Between the lift of a machine loader and the turning unit that hangs from it, something must join two hole patterns that do not match. Take the lift's axis as the datum, x along the lift's long side. The lift's plate above, 146 x 60 mm, has four M8 threads at 54 (x) by 36 mm and seats for 6 mm pins at y = ±20. The turning unit below has a body of 136 x 84 mm, pin seats at x = ±40, and two M8 screws at x = ±55 that come up from below and stand 11 mm out of its top. About 14 kg hangs there, with 12 N m of tilt and 8.3 N m of turning torque. A hose bracket also needs an M5 thread in the +x end, at y = -14. The height may be up to 20 mm, and six are needed a year.

A single plate does it, 150 x 72 x 12, milled from 6061 because it rides on the lift, and anodised.

The turning unit's screws set the thickness: 11 mm of M8 thread fits in 12. The four screws up into the lift have heads 8 high, sunk 8.5 so that the body below seats flat. That leaves 3.5 mm under each head. Tilt across the 36 mm pitch pulls 12,000 / 36 / 2 = 167 N on a screw, and weight adds about 34 N, so the shear round a 13 mm head is about 1.4 MPa.

Pins locate both neighbours, so the screws need not. All four pin holes are reamed to a press fit of 5.98 and held within 0.08 in position. The M5 thread is 10 deep at mid-thickness in the end face, clear of the other holes.

The model, in CadQuery:

```python
"""Rotary adapter."""

import cadquery as cq

G18 = 9.73
PITCH = {3: 0.5, 4: 0.7, 5: 0.8, 6: 1, 8: 1.25, G18: 0.907, 12: 1.75, 14: 1.5, 16: 1.5, 20: 1.5, 40: 1.5}  # fine pitch from M14 up
CLEARANCE = {4: 4.5, 5: 5.5, 6: 6.6, 8: 9}
CAP_HEAD = {4: 7, 5: 8.5, 6: 10, 8: 13}
DOWEL_PRESS = 5.98
LIFT_SIDE_SLOT_Y = 14
ADAPTER_L, ADAPTER_W, ADAPTER_T, ADAPTER_HOLES, ADAPTER_DOWELS, ADAPTER_SINK, ADAPTER_R = 150, 72, 12, (54, 36), 40, 8.5, 2
ROTARY_HOLES = 110
ROTARY_DOWELS = 80


def pair(pitch, middle=0):
    return middle - pitch / 2, middle + pitch / 2


ADAPTER_PINS = [(0, y) for y in pair(ADAPTER_DOWELS)]
ROTARY_FIX = [(x, 0) for x in pair(ROTARY_HOLES)]
ROTARY_PINS = [(x, 0) for x in pair(ROTARY_DOWELS)]

part = (
    cq.Workplane("XY")
    .box(ADAPTER_L, ADAPTER_W, ADAPTER_T, centered=(True, True, False))
    .edges("|Z")
    .fillet(ADAPTER_R)
    .faces("<Z")
    .workplane(origin=(0, 0, 0))
    .rarray(*ADAPTER_HOLES, 2, 2)
    .cboreHole(CLEARANCE[8], CAP_HEAD[8] + 1, ADAPTER_SINK)
    .faces(">Z")
    .workplane(origin=(0, 0, ADAPTER_T))
    .pushPoints(ADAPTER_PINS + ROTARY_PINS)
    .hole(DOWEL_PRESS)
    .faces(">Z")
    .workplane(origin=(0, 0, ADAPTER_T))
    .pushPoints(ROTARY_FIX)
    .hole(8)
)

end = cq.Workplane("YZ", origin=(ADAPTER_L / 2, -LIFT_SIDE_SLOT_Y, ADAPTER_T / 2))
ADAPTER_END_TAP = end.circle(5 / 2).extrude(-10)
ADAPTER_END_CORE = end.circle((5 - PITCH[5]) / 2).extrude(-13)

result = part.cut(ADAPTER_END_TAP).cut(ADAPTER_END_CORE)
```
